- Closes the belly of a delivery drone round its lifting hook, and receives the top of the carton that is winched up.
- Datum: ground under the hook's axis; z up, mm.
- Carton top: hipped, at most 250 x 150 at its foot.
- The hull's flat belly is at z 21, with an opening 280 x 176, corner radius 26.
- The winch's floor is at z 92.6. A sleeve of 24.4 diameter comes down from it on the axis; its flange, 29 in diameter, lies under that floor and reaches down to z 90.6.
- Four M3 screws at (±45, ±97) and four rubber feet, 20 in diameter with M4 studs, at (±128, ±96) enter the hull from below.
- The winch can press a light carton upward with up to 52 N.
- It must come off for access to the winch. Rain and road dirt; 150 a year.

A carton arriving on a line swings, so the hood has to lead it in. I make a dome with walls leaning 8°, 276 x 172 mm outside at the mouth and 256 x 152 mm at the roof. The carton's top enters with at least 10 mm a side. The lean also releases the part from its forming plug.

It is ASA, formed from 2 mm sheet and then routed and drilled. The dome's 950 cm² are drawn from a mouth of 470 cm², which leaves a wall of about 1 mm on average; 52 N spread over a carton's top asks for no more. The top edge has a 10 mm radius, so that the sheet does not thin to nothing there.

The roof lies at z 91, 1.6 mm under the winch. Over a plug the roof thins least, but the flange keeps about 2 mm too, so its underside lies at z 19; from there the plug rises 70 mm, and even a roof of the sheet's full 2 mm ends at z 91. Its 30 mm hole clears the sleeve's flange by 0.5 mm all round. The flange, 312 x 212 mm, lies flat against the belly and takes both the screws and the feet's studs, so the feet clamp it too and no extra fasteners are needed at the corners. The model draws it 1 mm thick; at the sheet's 2 mm, screws and feet sit 1 mm lower under the belly and reach 1 mm less far into the hull.

The model, in OpenSCAD:

```openscad
/* Hood. */

$fn = 192;

eps = 0.01;

SKIN = 1.5;
FOOT = [20, 20];
HOOD_T = 1;
KEEL_Z = FOOT[1] + HOOD_T + SKIN;
// about the hook: the winch draws the carton's hipped top up against the hood's slanted walls
BAY_X = [-140, 140];
BAY_Y = 88;
BAY_R = 26;
HOOD_Z = 91;
HOOD_GAP = 2;
HOOD_DRAFT = 8;
HOOD_R = 10;
HOOD_FLANGE = [312, 212, 24];
HOOD_HOLE = 30;
HOOD_SCREWS = [for (x = [-45, 45], side = [-1, 1]) [x, side * 97]];
FEET = [for (x = [-128, 128], side = [-1, 1]) [x, side * 96]];
HOOD_HOLES = [[3.4, HOOD_SCREWS], [4.5, FEET]];

// Points on an arc, from angle a0 to a1.
function arc(centre, r, a0, a1, steps) =
    [for (i = [0:steps]) let (a = a0 + (a1 - a0) * i / steps)
        centre + r * [cos(a), sin(a)]];

// Corner radius of the drafted dome at height z.
function corner_r(depth, z) =
    BAY_R - HOOD_GAP - depth - (z - FOOT[1]) * tan(HOOD_DRAFT);

// From a fillet's tangent point on a level face to the slanted wall.
function setback(r) = r * tan((90 - HOOD_DRAFT) / 2);

module post(d, x, y, z0, z1) {
    translate([x, y, z0])
        cylinder(d = d, h = z1 - z0);
}

// A convex [radius, z] profile, turned at the bay's four corners and spanned between them.
module bay_solid(profile) {
    hull()
        for (x = [BAY_X[0] + BAY_R, BAY_X[1] - BAY_R], side = [-1, 1])
            translate([x, side * (BAY_Y - BAY_R), 0])
                rotate_extrude()
                    polygon(profile);
}

module hood_flange() {
    r = HOOD_FLANGE[2];
    offset(r = r)
        square([HOOD_FLANGE[0] - 2 * r, HOOD_FLANGE[1] - 2 * r], center = true);
}

// The hood's dome, depth under its upper face, from the underside of its flange.
module hood_body(depth, z0 = FOOT[1]) {
    top = HOOD_Z - depth;
    r = HOOD_R - depth;
    centre = [corner_r(depth, top) - setback(r), top - r];
    bay_solid(concat(
        [[0, z0], [corner_r(depth, z0), z0]],
        arc(centre, r, HOOD_DRAFT, 90, 24),
        [[0, top]]
    ));
}

// The fillet between the flange and the dome.
module foot_fillet() {
    z = FOOT[1] + HOOD_T;
    steps = 10;
    points = arc([corner_r(0, z) + setback(HOOD_T), z + HOOD_T],
                 HOOD_T, 270, 180 + HOOD_DRAFT, steps);
    for (i = [0:steps - 1])
        bay_solid([
            [0, FOOT[1]],
            [points[i][0], FOOT[1]],
            points[i],
            points[i + 1],
            [0, points[i + 1][1]]
        ]);
}

difference() {
    union() {
        translate([0, 0, FOOT[1]])
            linear_extrude(HOOD_T)
                hood_flange();
        hood_body(0);
        foot_fillet();
    }
    hood_body(HOOD_T, FOOT[1] - eps);
    post(HOOD_HOLE, 0, 0, HOOD_Z - 5, HOOD_Z + eps);
    for (holes = HOOD_HOLES, at = holes[1])
        post(holes[0], at[0], at[1], FOOT[1] - eps, KEEL_Z);
}
```
